Fifteen thin wires cross the wrist of a prosthesis, from a box on the back of the hand to a controller on the forearm. They need a sheath that bends with the wrist through 60 degrees, keeps out rain and does not tug.

Both walls are 2 mm thick with a rounded opening 19 x 7 mm. The band's is a slot with square upper corners, open at the top until the lid closes it. From the hand's opening, the other lies 71 mm towards the elbow, 13 mm higher and 3 mm towards the thumb. Bending the wrist by 60 degrees takes them 22 mm further apart. The hand's opening faces back and up, 38 degrees above the arm; the sheath enters the band rising at 7 degrees, and the band is rolled by 12 degrees. A rigid ferrule, 17 x 5 mm, will be pushed into each end from inside. The wires lie side by side, 15 mm wide, and snake up and down by 7 mm in the middle. One per hand, 200 a year; it rubs on sleeves and meets sweat.

The sheath must give way in bending while its ends stay tight, so it is a folded tube between two plain necks, moulded in silicone with a 1.2 mm wall.

Each neck fills the 19 x 7 mm opening, and a 21 x 8 mm flange catches behind the wall. The neck's bore is 16.6 x 4.6 mm, so the 17 x 5 mm ferrule spreads it by 0.2 mm a side and seals it. At the band the neck's upper corners are square like the slot's: rounded by 3 mm, they would leave about 2 mm² open in each, with only the tube's shoulder in front.

Between the walls the tube follows a smooth curve that leaves each opening square to it and takes up the 12 degrees of roll on the way. Moulded to this resting shape, it pulls on neither end when the wrist is straight.

Eighteen folds, up to 3 mm deep, let one side close while the other opens. They fade out towards the ends. Midway between crests and valleys, the section swells from 22 x 11 mm to about 24 x 15 mm, which leaves the snaking wires more than 9 mm of height under the valleys in the middle.

The folds hold about 30 mm, so they can open by the 22 mm by which the bent wrist parts the openings. Nine folds 1.2 mm deep would give about 2 mm; the other 20 mm would stretch the 74 mm long tube by a quarter, and even in a soft silicone of 15 Shore A its 70 mm² of wall would then tug with about 8 N. The price is a thinner wall on the steep flanks, down to about 0.5 mm; the crests, on which sleeves rub, keep their 1.2 mm.

CAD program (CadQuery, mm):

```python
"""Bellows. Origin in the middle of the hand's rim at the wrist, X to the fingers, Y to the thumb, Z out of the back of the hand; the hand's opening lies at (4.5, 0, 25)."""

import math
import cadquery as cq

SOCKET_PORT = cq.Location((4.5, 0, 25), (0, 1, 0), -52)  # Z points along the bellows
BAND_AT = (
    cq.Location((-70, -3, 8), (1, 0, 0), -12)
    * cq.Location((0, 0, 0), (0, 1, 0), 7)
    * cq.Location((0, 0, 0), (0, 0, 1), 2)
)
BAND_PORT_Z, PORT_WALL = 31, 2
BELLOWS_SIZE, BELLOWS_SWELL = (22, 11), (2, 4)  # at its ends, and more in the middle
BELLOWS_FOLDS, BELLOWS_FOLD = 18, 3  # they hold about 30 mm, where 60 degrees of the wrist take 22
BELLOWS_NECK, BELLOWS_FLANGE, BELLOWS_WALL = (19, 7), (21, 8), 1.2


def port_outline(size):
    outline = cq.Workplane("XY").rect(size[1], size[0]).val()
    return outline.fillet2D(0.45 * size[1], outline.Vertices())


BAND_PORT = BAND_AT * cq.Location((0, 0, BAND_PORT_Z), (0, 1, 0), -90)  # Z points into the band


def along_bellows(t):
    """The section's place at share t of the way from the frame to the band."""
    a, b = cq.Plane(SOCKET_PORT), cq.Plane(BAND_PORT)
    path = cq.Edge.makeBezier([a.origin, a.origin + a.zDir * 20, b.origin - b.zDir * 26, b.origin])
    ahead, wide = path.tangentAt(t), a.yDir * (1 - t) + b.yDir * t
    return cq.Plane(path.positionAt(t), xDir=wide.cross(ahead), normal=ahead).location


def port_prism(outline, port, start, height):
    """The outline extruded along the port's Z, from start."""
    prism = cq.Solid.extrudeLinear(outline, [], cq.Vector(0, 0, height))
    return cq.Workplane(obj=prism.moved(port * cq.Location((0, 0, start))))


def bellows_body(wall):
    """The outside at wall 0, else the bore."""
    shrunk = lambda size, by: port_outline([v - 2 * by for v in size])
    count, folds = 4 * BELLOWS_FOLDS, []
    for k in range(2 * bool(wall), count + 1 - 2 * bool(wall)):  # the bore ends short of the tube's shoulders
        swell = math.sin(math.pi * (k / count) ** 0.7)
        ripple = BELLOWS_FOLD * swell * math.cos(math.pi * k / 2)
        size = [v + swell * more + ripple for v, more in zip(BELLOWS_SIZE, BELLOWS_SWELL)]
        folds.append(shrunk(size, wall).moved(along_bellows(k / count)))
    neck, flange = shrunk(BELLOWS_NECK, wall), shrunk(BELLOWS_FLANGE, 0)
    bellows = cq.Workplane(obj=cq.Solid.makeLoft(folds))
    for port in (SOCKET_PORT * cq.Location((0, 0, 0), (1, 0, 0), 180), BAND_PORT):
        bellows = bellows.union(port_prism(neck, port, -3 if wall else -1, PORT_WALL + (5 if wall else 1.5)))
        if not wall:
            bellows = bellows.union(port_prism(flange, port, PORT_WALL, BELLOWS_WALL))
    if not wall:
        # fills the square upper corners of the band's slot
        corners = cq.Workplane(cq.Plane(BAND_PORT * cq.Location((0, 0, -1)))).box(
            BELLOWS_NECK[1] / 2, BELLOWS_NECK[0], PORT_WALL + 1, centered=(False, True, False)
        )
        bellows = bellows.union(corners)
    return bellows


result = bellows_body(0).cut(bellows_body(BELLOWS_WALL))
```
